- Joins the four earth sockets of a surge protector to its one PE terminal.
- Datum: middle of the base and the sockets' seat. Sockets 5 mm wide stand at ±4.4 and ±13.2, on a line 18.9 mm out.
- The PE screw's axis is 35 mm out and 9 mm to one side. The wire is pressed up against a face 9.6 mm above the sockets' seat.
- A cage 8 mm long and 9.2 mm wide inside surrounds that place. Its roof leaves 3.2 mm above the wire's face.
- A bracket's two legs, 8.5 mm apart, hold the clamping place down from above. The wire pushes up over the middle 3.6 mm.
- Clamping force: 2,000 N. Surge: 40 kA from each socket at once.
- A housing post, 2 mm wide, stands on the middle line from 18.15 mm outwards.
- 100,000 pieces a year.

The clamp, not the current, sets the thickness. Between the bracket's legs the tongue bends under 1,000 N × (4.25 − 0.9) mm = 3,350 Nmm. At 8.8 × 3 mm its section modulus is 13.2 mm³, so it sees 254 MPa against about 330 for half-hard brass. At 2 mm it would see 570 MPa. The strip just fits under the cage's roof.

Four 40 kA surges together carry about 320,000 A²s and warm the 26.4 mm² tongue by some 9 K.

- One stamping from 3 mm C260 brass avoids a joint in the earth path. The stem is folded to a Z with 3 mm inside radii; the part is tinned after the sockets are welded on.
- The foot is 31.4 mm wide, so all four sockets stand on it to their full width.
- A notch 2.6 mm wide clears the housing's post.

The part in CadQuery (millimetres):

```python
"""Earth bridge. x runs outwards from the middle of the base; z = 0 lies 9.5 mm below the sockets' seat."""

import cadquery as cq

MODULE = 18
RAIL_HALF = 17.65
BAYS = (-MODULE / 2, MODULE / 2)
POLE_PITCH = 8.8
POLES = [(n - 1.5) * POLE_PITCH for n in range(4)]
CROSS_WALL = 12
EARTH_X, TERMINAL_Y = BAYS[1], 35
SOCKET_W = 5
SOCKET_Z = 9.5
BAR_END, BAR_EDGE, POST = CROSS_WALL + 0.8, 20.2, (RAIL_HALF + 0.5, 22.1)
BRACKET_L = 12.5
EARTH = dict(bar=3, bend=3, tongue=8.8, under=19.1, tip=TERMINAL_Y + BRACKET_L / 2, riser=26.6)  # the tongue bears the screw's pull between the bracket's legs


def about(middle, size):
    return middle - size / 2, middle + size / 2


def bent_strip(size, width, at=0):
    """Sheet bent in the XZ plane, from the tip of the tongue, down behind the cage, to the foot that carries the socket."""
    bar, inner, outer = size["bar"], size["bend"], size["bend"] + size["bar"]
    tip, under, riser = size["tip"], size["under"], size["riser"]
    return (
        cq.Workplane("XZ", origin=(0, at + width / 2, 0))
        .moveTo(tip, under)
        .lineTo(riser + inner, under)
        .tangentArcPoint((-inner, -inner))
        .lineTo(riser, SOCKET_Z - bar + outer)
        .tangentArcPoint((-outer, -outer))
        .lineTo(BAR_END, SOCKET_Z - bar)
        .lineTo(BAR_END, SOCKET_Z)
        .lineTo(riser - bar - inner, SOCKET_Z)
        .tangentArcPoint((inner, inner))
        .lineTo(riser - bar, under + bar - outer)
        .tangentArcPoint((outer, outer))
        .lineTo(tip, under + bar)
        .close()
        .extrude(width)
    )


def bridge_foot():
    """Corners of the plate under the four earth sockets, notched for the shell's post."""
    half, notch, tongue = POLES[-1] + SOCKET_W / 2, POST[0] - 0.3, about(EARTH_X, EARTH["tongue"])
    return [(BAR_EDGE, tongue[0]), (BAR_EDGE, 1.3), (notch, 1.3), (notch, -1.3), (BAR_EDGE, -1.3),
            (BAR_EDGE, -half), (BAR_END, -half), (BAR_END, half), (BAR_EDGE, half), (BAR_EDGE, tongue[1])]


# The common current bar
foot = (
    cq.Workplane("XY", origin=(0, 0, SOCKET_Z - EARTH["bar"]))
    .polyline(bridge_foot())
    .close()
    .extrude(EARTH["bar"])
)
bridge = bent_strip(EARTH, EARTH["tongue"], EARTH_X).union(foot)

result = bridge
```
